- The small front wheel of a robot vacuum. It rolls, and is swivelled on the spot many times in each run.
- Datum: the wheel's axis and its middle plane.
- Pin: steel, 3 mm, fixed at both ends. The axis is 8 mm above the floor.
- Room: cheeks 7.45 mm to each side of the middle plane at their lower edge, 5 mm above the floor, leaning in to 7.3 mm at the roof; pocket roof 9.2 mm above the axis and front wall 8.9 mm ahead of it.
- Load: a few newtons in use, 28 N at worst. Speed 0.29 m/s.
- Hair and grit, no lubrication, no marks on floors.
- 60,000 a year.

Acetal runs dry on steel, so the wheel needs no bush. At 28 N the bore sees 28/(3 x 14) = 0.7 MPa, and at 345 rpm it slides at only 0.05 m/s. The bore is 3.2 mm.

The wheel is 14 mm wide, which spreads the load on soft floors and leaves 0.45 mm to each cheek 5 mm above the floor and 0.35 mm at the top of its edges. Its tread is crowned, from 8 mm radius in the middle to 6.6 mm at the edges. It therefore touches near the middle and scrubs little when it swivels.

A solid wheel would sink as it cools. Ring-shaped pockets from both sides leave a hub, a rim and a 2 mm web between them. Injection moulding with the parting on the crown draws both pockets straight.

CAD program (CadQuery, mm):

```python
"""Caster wheel."""

import cadquery as cq

CASTER_WHEEL_R = 8
CASTER_WHEEL_W = 14

half, r = CASTER_WHEEL_W / 2, CASTER_WHEEL_R
roller = (
    cq.Workplane("XZ")
    .moveTo(r - 1.4, -half)
    .threePointArc((r, 0), (r - 1.4, half))
    .lineTo(4.8, half)
    .lineTo(4.7, 1)
    .lineTo(3.1, 1)
    .lineTo(3, half)
    .lineTo(1.6, half)
    .lineTo(1.6, -half)
    .lineTo(3, -half)
    .lineTo(3.1, -1)
    .lineTo(4.7, -1)
    .lineTo(4.8, -half)
    .close()
    .revolve(360, (0, 0, 0), (0, 1, 0))
)

result = roller
```
